A bomb disposal robot can trail a control cable. This part holds the cable up behind the robot, where it crosses from side to side, clear of tail wheels and tracks.

- It stands on the sloping top edge of the tail frame, 12.7 mm wide and rising forwards at 31°. Datum: a point on that edge, near its lower end.
- The frame has M4 screw positions 9 and 98 mm up the slope, square to the edge.
- The cable is up to 12 mm thick. It lies about 50 mm above the datum and 8 mm behind it, and is laid in by hand from the rear, in gloves.
- A snagged cable tugs with up to 100 N, up or down.
- Outdoors, in mud and rain.
- 100 a year.

Everything asked for lies in one upright plane, so a single flat profile does the job: laser-cut from 7.9 mm 6061-T6 plate, then rounded along its prongs and cross-drilled through its foot for two M4 screws.

The foot follows the slope for 106 mm and is 8 mm high. The stem leaves it between the screws, so both heads stay free. From there an arm runs rearwards and ends in two prongs 14 mm apart, open to the rear, so a 12 mm cable drops in without threading. The slot is about 27 mm deep.

The arm is weakest where it leaves the stem, 36 mm from the cable. There 100 N × 36 mm on a section 7.9 wide and 7.6 high gives 47 MPa, well below the yield of 6061-T6. In the profile, corners that hands and cable touch are rounded by 2 to 3 mm. But the cable runs across the plate's thickness, and a tug bends it over the slot's edges on both faces, which would cut into its sheath if they were square. So the prongs' edges are rounded by 2 mm on both faces, on the outside too, for the hands. The rounding ends on the arm 10 mm short of the stem, so the weakest section stays whole; where it ends, 26 mm from the cable, the rounded arm sees 39 MPa.

The part in CadQuery (millimetres):

```python
"""Tether fork, drawn flat as seen from the right: x forward, y up, thickness along z. The brief's datum lies at FORK_AT, 260 behind the origin and 35 below it."""

from math import cos, radians, sin
import cadquery as cq

T8 = 7.94
TAIL_SLOPE = 31
FORK_AT = (-260, -35)
FORK_SCREWS = (9, 98)
FORK_FOOT = 8
PRONG_EDGE = 2  # rounding on both faces, for the cable and the hands; the prongs' tips need larger corners than this
ROUNDED_TO = ((-242, 8.87), (-242, 1.2))  # top and bottom of the arm where the rounding ends
CLEAR = {3: 3.4, 4: 4.5, 5: 5.5, 6: 6.6, 8: 9}

COS, SIN = cos(radians(TAIL_SLOPE)), sin(radians(TAIL_SLOPE))
FORK_SLOPE = cq.Plane(origin=(*FORK_AT, T8 / 2), xDir=(COS, SIN, 0), normal=(-SIN, COS, 0))


def outline(*corners):
    """A plate through corners (x, y) or (x, y, radius)."""
    plate = cq.Workplane("XY").polyline([c[:2] for c in corners]).close().extrude(T8)
    for x, y, r in (c for c in corners if len(c) == 3):
        plate = plate.edges(cq.selectors.NearestToPointSelector((x, y, T8 / 2))).fillet(r)
    return plate


def on_diagonal(run, rise):
    return FORK_AT[0] + run * COS - rise * SIN, FORK_AT[1] + run * SIN + rise * COS


def make_tether_fork():
    foot, (top, bottom) = on_diagonal, ROUNDED_TO
    prongs = outline(top, (-247, 9, 2), (-247, 29, 3), (-281, 29, 2.5), (-281, 23, 2.5), (-254, 23, 2),
                     (-254, 9, 2), (-282, 9, 2.5), (-282, 2, 2.5), bottom)
    prongs = prongs.faces("|Z").edges("not >X").fillet(PRONG_EDGE)  # all but the end that joins the arm
    arm = outline(foot(0, 0), foot(106, 0), (*foot(106, FORK_FOOT), 1), (*foot(70, FORK_FOOT), 4), top, bottom,
                  (-232, 1, 2), (*foot(37, FORK_FOOT), 2), (*foot(0, FORK_FOOT), 1))
    screws = (cq.Workplane(FORK_SLOPE).pushPoints([(x, 0) for x in FORK_SCREWS])
              .circle(CLEAR[4] / 2).extrude(FORK_FOOT))
    return prongs.union(arm).cut(screws)


result = make_tether_fork()
```
